A pneumatic drive turns a tool head by 180°. This part holds its two pistons and its pinion. Datum: X along the pistons, Z along the swivel axis, origin at mid-height.

- Pistons: 52 mm, at Y ±43, stroke 75.4. Four liners, 62 outside, lie at X 27 to 121 each way; M64 × 1.5 covers seat at X ±130.
- Bearing outer rings: 85 × 13, seated at Z −32.5; 62 × 12, at Z 27. Pinion 52 across.
- Mounting faces at Z ±46.5. Upper: M10 at (±88, ±11), two with 14 mm sleeves; M6 at (±56, ±20); air inlets at (93, ±34). Lower: M5 at (±37.5, ±37.5) and (−83, ±30), for a plate that also shuts the air drilling at (−75, −20) on an O-ring.
- Each inlet drives the pistons opposite ways, at up to 8 bar.
- A G1/8 breather in the middle of the rear face, at Y 85, vents the pinion's chamber.
- The small bearing pulls with 9,000 N toward −Z.
- 4 mm round switches sense the piston at Y −43.
- Coolant outside; 300 a year.

Everything long here runs along X: two bores, air galleries, switch grooves. So I extrude the section in 6061-T6, saw it to 260 mm, then mill, bore and hard anodise it. The profile's 54 mm bores are opened to 62 from each end, and the step left at X ±27 stops the liners.

Two galleries along the rear edge, with cross drillings, link each inlet to one chamber of each bore, so one inlet drives the pistons opposite ways. The galleries end in G1/8 threads for plugs.

The pinion's chamber is 56 mm wide. That leaves a 3 mm ledge under the 62 mm bearing: 9,000 N on 556 mm² is 16 MPa. The ledge is thinnest over the piston bores, at 2.8 mm.

Three pockets between the bores, 18 mm wide and 76 deep, take out weight; the one at the far end widens to 44 in its top 18 mm. The front flank is vaulted, with two switch grooves above the middle and two below.

CAD program (build123d, mm):

```python
"""Housing."""

from collections import namedtuple
from math import radians, tan
from build123d import *

LEAD_IN = 0.5
Thread = namedtuple("Thread", "d pitch core")
M5 = Thread(5, 0.8, 4.2)
M6, M8, M10 = Thread(6, 1, 5), Thread(8, 1.25, 6.8), Thread(10, 1.5, 8.5)
G1_8 = Thread(9.728, 0.907, 8.8)  # ISO 228
CAP_THREAD = Thread(64, 1.5, 62.5)
BORE_Y = 43
HOUSING_L, HOUSING_H, HOUSING_REAR, HOUSING_FRONT = 260, 93, 85, 87
HOUSING_CORNER, HOUSING_EDGE = 1.5, 0.8
FLANK_R, FLANK_Y = 65, -23
SWITCH_SLOTS = [(-84.2, 12.2), (-81.8, 20.5)]  # 4 mm C-slots for magnetic switches: y, z
SWITCH_SLOT_D, SWITCH_SLOT_MOUTH = 4.4, 3.4
FLUTE_FIRST, FLUTE_STEP, FLUTES, FLUTE_W, FLUTE_DEPTH = 26.3, 7.7, 3, 4.2, 0.7
GALLERY_Y, GALLERY_Z = 75.5, 37
SERVICE_HOLES_Z = (16.5, -25.5)
LABEL_L = 44
LABEL_W = 13
LABEL_RECESS = 0.5
LABEL_PLAY = 0.4
CORE_BORE, SLEEVE_SEAT, SLEEVE_START = 54, 62, 27
MOUTH_D, MOUTH_DEPTH, CAP_THREAD_DEPTH = 65, 2.9, 11
AIR_RECESS, AIR_RECESS_RAMP = (63, 64, 110), 2  # diameter and ends: keeps the sleeve's seal off the air links
CROSS_X, CROSS_END_Y, REAR_LINK_Y, TONGUE_LINK_X = 105, -20, 71.5, -75  # air links between the chambers
WEB_POCKETS = [(57, 42, 18, 76), (-57, 42, 18, 76), (-106, 18, 18, 76), (-106, 18, 44, 18)]  # middle, length, width and depth
WEB_POCKET_R = 8.5
BASE_SCREWS = [(88, 11), (-88, -11), (88, -11), (-88, 11)]  # the first two pass through centring sleeves
CHAMBER_D = 56  # the pinion's chamber; it leaves a solid shoulder under the base bearing
TIMING_MARK, TIMING_MARKS_Y = (2, 0.5), (31, 50)  # dimples in flange and housing, in line when the pinion goes in
HOUSING_TOP = HOUSING_H / 2
HOUSING_END = HOUSING_L / 2
HEAD_BEARING, BASE_BEARING = (60, 85, 13), (40, 62, 12)  # 71912 and 71908
HEAD_BEARING_Z, BASE_BEARING_Z = -45.5, 27
CHAMBER_SEAL = (65, 1.5)
PLATE_SCREWS = [(x, s * y) for x, y in ((37.5, 37.5), (-37.5, 37.5), (-83, 30)) for s in (1, -1)]
DRIVE_FEED = (93, 34, 11)
BASE_SLEEVE = (14, 8)
MANIFOLD_SCREWS = [(x, y) for x in (56, -56) for y in (20, -20)]
LARGE_SEAL = (6, 1.5)
DRIVE_SEAL = (16, 1.5)
POCKET_GRIP, POCKET_SQUEEZE = 0.1, 0.2
FACE_GROOVE = (2.2, 1.15)  # width and depth, for a cord of 1.5
UP, DOWN = (0, 0, 1), (0, 0, -1)
Drilling = namedtuple("Drilling", "at along d depth kind thread tapped lead", defaults=("drill", None, 0, 0))
BORED_FROM, REAM_STOCK, REAM_ROOM = 8, 0.2, 0.7  # smaller seats are reamed, in a pilot hole that goes deeper
JIG_POINT = 118  # a twist drill's point, which cuts into the drilling that it meets


def tapped(at, along, thread, length, depth=None, lead=0, kind="drill"):
    return Drilling(at, along, thread.core, depth or length + 3 * thread.pitch, kind, thread, length, lead)


def pocket_depth(seal):
    return (1 - POCKET_SQUEEZE) * seal[1]


def seal_pocket(at, along, seal, gap=0):
    """Where the two faces stand a gap apart, the pocket is that much shallower."""
    return Drilling(at, along, round(seal[0] + 2 * seal[1] - POCKET_GRIP, 1), pocket_depth(seal) - gap, "flat")


def drill(holes):
    """Cuts a table of holes into the part that is being built."""
    for hole in holes:
        widest = hole.thread.d if hole.thread else hole.d
        edge = [(0, 0), (widest / 2 + hole.lead, 0)] + [(widest / 2, hole.lead)] * bool(hole.lead)
        if hole.thread:
            edge += [(widest / 2, hole.tapped), (hole.d / 2, hole.tapped)]
        edge.append((hole.d / 2, hole.depth))
        if hole.kind == "ream" and hole.d < BORED_FROM:
            edge += [((hole.d - REAM_STOCK) / 2, hole.depth + z) for z in (0, REAM_ROOM)]
        edge.append((0, edge[-1][1] + (hole.d / 2 / tan(radians(JIG_POINT / 2)) if hole.kind == "deep" else 0)))
        cutter = Solid.revolve(Face(Wire.make_polygon([(r, 0, z) for r, z in edge])), 360, Axis.Z)
        add(Plane(hole.at, z_dir=hole.along) * Rot(0, 0, 17) * cutter, mode=Mode.SUBTRACT, clean=False)


def turned(profile):
    """The half section of a turned piece, from (diameter, z) corners."""
    with BuildSketch(Plane.XZ) as section:
        with BuildLine():
            Polyline([(d / 2, z) for d, z in profile], close=True)
        make_face()
    return section.sketch


def groove(outer_d, floor_d, middle, width):
    return turned([(floor_d, middle - width / 2), (outer_d, middle - width / 2), (outer_d, middle + width / 2), (floor_d, middle + width / 2)])


def face_groove(seal, z):
    width, depth = FACE_GROOVE
    return groove(sum(seal) + width, sum(seal) - width, z - depth / 2, depth)


def housing_envelope(stock=0):
    with BuildSketch() as outline:
        with Locations((FLANK_Y, 0)):
            Circle(FLANK_R)
            Rectangle(HOUSING_REAR - FLANK_Y, 2 * FLANK_R, align=(Align.MIN, Align.CENTER))
        with Locations((-HOUSING_FRONT, 0)):
            Rectangle(HOUSING_FRONT + HOUSING_REAR, HOUSING_H + 2 * stock, align=(Align.MIN, Align.CENTER), mode=Mode.INTERSECT)
        fillet(outline.vertices().group_by(Axis.X)[-1], HOUSING_CORNER)
    return outline.sketch


def housing_profile(stock=0):
    """The extrusion: two cylinder bores, two air galleries, four switch slots and six flutes."""
    with BuildSketch() as profile:
        add(housing_envelope(stock))
        with Locations([(y, side * z) for y, z in SWITCH_SLOTS for side in (1, -1)]):
            Circle(SWITCH_SLOT_D / 2, mode=Mode.SUBTRACT)
            Rectangle(2 * SWITCH_SLOT_D, SWITCH_SLOT_MOUTH, align=(Align.MAX, Align.CENTER), mode=Mode.SUBTRACT)
        for side in (1, -1):
            with Locations((FLANK_Y, 0)):
                with PolarLocations(FLANK_R, FLUTES, 180 + side * FLUTE_FIRST, side * FLUTES * FLUTE_STEP):
                    RectangleRounded(2 * FLUTE_DEPTH, FLUTE_W, 0.4, mode=Mode.SUBTRACT)
        with Locations((BORE_Y, 0), (-BORE_Y, 0)):
            Circle(CORE_BORE / 2, mode=Mode.SUBTRACT)
        with Locations((GALLERY_Y, GALLERY_Z), (GALLERY_Y, -GALLERY_Z)):
            Circle(G1_8.core / 2, mode=Mode.SUBTRACT)
    return profile.sketch


GALLERY_PLUGS = [((end * HOUSING_END, GALLERY_Y, z), (-end, 0, 0)) for end in (-1, 1) for z in (GALLERY_Z, -GALLERY_Z)]
CROSS_PLUGS = [((CROSS_X, HOUSING_REAR, GALLERY_Z), (0, -1, 0)), ((TONGUE_LINK_X, HOUSING_REAR, -GALLERY_Z), (0, -1, 0))]
REAR_LINKS = [((-CROSS_X, REAR_LINK_Y, HOUSING_TOP), DOWN), ((CROSS_X, REAR_LINK_Y, -HOUSING_TOP), UP)]
FRONT_LINK = ((CROSS_X, CROSS_END_Y, HOUSING_TOP), DOWN)
TONGUE_LINK = ((TONGUE_LINK_X, CROSS_END_Y, -HOUSING_TOP), UP)
HOUSING_FEEDS = [((DRIVE_FEED[0], side * DRIVE_FEED[1], HOUSING_TOP), DOWN) for side in (-1, 1)]
BREATHER = ((0, HOUSING_REAR, 0), (0, -1, 0))


def housing_holes():
    return [
        *[tapped(at, way, G1_8, 8, lead=LEAD_IN) for at, way in GALLERY_PLUGS],
        *[tapped((end * HOUSING_END, 0, z), (-end, 0, 0), M6, 9, lead=LEAD_IN) for end in (-1, 1) for z in SERVICE_HOLES_Z],
        *[tapped(at, way, G1_8, HOUSING_REAR - GALLERY_Y, HOUSING_REAR - CROSS_END_Y, LEAD_IN, "flat") for at, way in CROSS_PLUGS],
        *[tapped(at, way, M8, 7, 42) for at, way in REAR_LINKS],
        tapped(*FRONT_LINK, M6, 6.5, 36),
        Drilling(*TONGUE_LINK, 5, 36),
        *[Drilling(at, way, 5, 24) for at, way in HOUSING_FEEDS],
        *[seal_pocket(at, way, DRIVE_SEAL) for at, way in HOUSING_FEEDS],
        seal_pocket(*TONGUE_LINK, LARGE_SEAL),
        tapped(*BREATHER, G1_8, 8, HOUSING_REAR - BORE_Y - CORE_BORE / 2 + 1, LEAD_IN),
        Drilling((0, TIMING_MARKS_Y[1], -HOUSING_TOP), UP, *TIMING_MARK),
        *[tapped((x, y, HOUSING_TOP), DOWN, M10, 23.5, 27, LEAD_IN) for x, y in BASE_SCREWS],
        *[Drilling((x, y, HOUSING_TOP), DOWN, BASE_SLEEVE[0], BASE_SLEEVE[1] / 2, "ream", lead=LEAD_IN) for x, y in BASE_SCREWS[:2]],
        *[tapped((x, y, HOUSING_TOP), DOWN, M6, 15.5, lead=LEAD_IN) for x, y in MANIFOLD_SCREWS],
        *[tapped((x, y, -HOUSING_TOP), UP, M5, 9.5, lead=LEAD_IN) for x, y in PLATE_SCREWS],
    ]


def pocket_outline(middle, length, width, radius):
    with BuildSketch() as outline:
        with Locations((middle, 0)):
            RectangleRounded(length, width, radius)
    return outline.sketch


def label_outline(play=0):
    with BuildSketch() as outline:
        SlotOverall(LABEL_L + play, LABEL_W + play)
    return outline.sketch


HEAD_SEAT_Z = HEAD_BEARING_Z + HEAD_BEARING[2]
HEAD_SEAT_D, BASE_SEAT_D = HEAD_BEARING[1], BASE_BEARING[1]
SEAT_RELIEF = (78, 1)  # clears the inner ring
CYLINDER_PROFILE = [(MOUTH_D + 2 * LEAD_IN, HOUSING_END), (MOUTH_D, HOUSING_END - LEAD_IN), (MOUTH_D, HOUSING_END - MOUTH_DEPTH),
                    (CAP_THREAD.d, HOUSING_END - MOUTH_DEPTH), (CAP_THREAD.d, HOUSING_END - CAP_THREAD_DEPTH),
                    (SLEEVE_SEAT, HOUSING_END - CAP_THREAD_DEPTH - 1), (SLEEVE_SEAT, SLEEVE_START)]
RECESS_PROFILE = [(SLEEVE_SEAT, AIR_RECESS[2] + AIR_RECESS_RAMP), (AIR_RECESS[0], AIR_RECESS[2]), (AIR_RECESS[0], AIR_RECESS[1]), (SLEEVE_SEAT, AIR_RECESS[1] - AIR_RECESS_RAMP)]
CYLINDER_ENDS = [Pos(0, y, 0) * Rot(0, 90 * end, 0) for end in (-1, 1) for y in (-BORE_Y, BORE_Y)]

with BuildPart() as blank:
    extrude(Plane.YZ * housing_envelope(), amount=HOUSING_END, both=True)
    chamfer([e for f in blank.faces().filter_by(Axis.X) for e in f.edges()], HOUSING_EDGE)
with BuildPart() as cylinder:
    revolve(turned([(0, HOUSING_END), *CYLINDER_PROFILE[:-1], *RECESS_PROFILE, CYLINDER_PROFILE[-1], (0, SLEEVE_START)]), Axis.Z)
with BuildPart() as housing:
    extrude(Plane.YZ * housing_profile(), amount=HOUSING_END, both=True)
    add(blank.part, mode=Mode.INTERSECT)
    with Locations(CYLINDER_ENDS):
        add(cylinder.part, mode=Mode.SUBTRACT)
    # The pinion's chamber between the two bearing seats
    revolve(turned([(0, -HOUSING_TOP), (HEAD_SEAT_D + 2 * LEAD_IN, -HOUSING_TOP), (HEAD_SEAT_D, LEAD_IN - HOUSING_TOP),
                    (HEAD_SEAT_D, HEAD_SEAT_Z), (SEAT_RELIEF[0], HEAD_SEAT_Z), (SEAT_RELIEF[0], HEAD_SEAT_Z + SEAT_RELIEF[1]),
                    (CHAMBER_D, HEAD_SEAT_Z + SEAT_RELIEF[1]), (CHAMBER_D, BASE_BEARING_Z), (BASE_SEAT_D, BASE_BEARING_Z),
                    (BASE_SEAT_D, HOUSING_TOP - LEAD_IN), (BASE_SEAT_D + 2 * LEAD_IN, HOUSING_TOP), (0, HOUSING_TOP)]), Axis.Z, mode=Mode.SUBTRACT)
    revolve(face_groove(CHAMBER_SEAL, HOUSING_TOP), Axis.Z, mode=Mode.SUBTRACT)
    for *size, depth in WEB_POCKETS:
        extrude(Plane.XY.offset(HOUSING_TOP) * pocket_outline(*size, WEB_POCKET_R), amount=-depth, mode=Mode.SUBTRACT)
    extrude(Plane.XZ.offset(HOUSING_FRONT) * label_outline(LABEL_PLAY), amount=-LABEL_RECESS, mode=Mode.SUBTRACT)
    drill(housing_holes())

result = housing.part
```
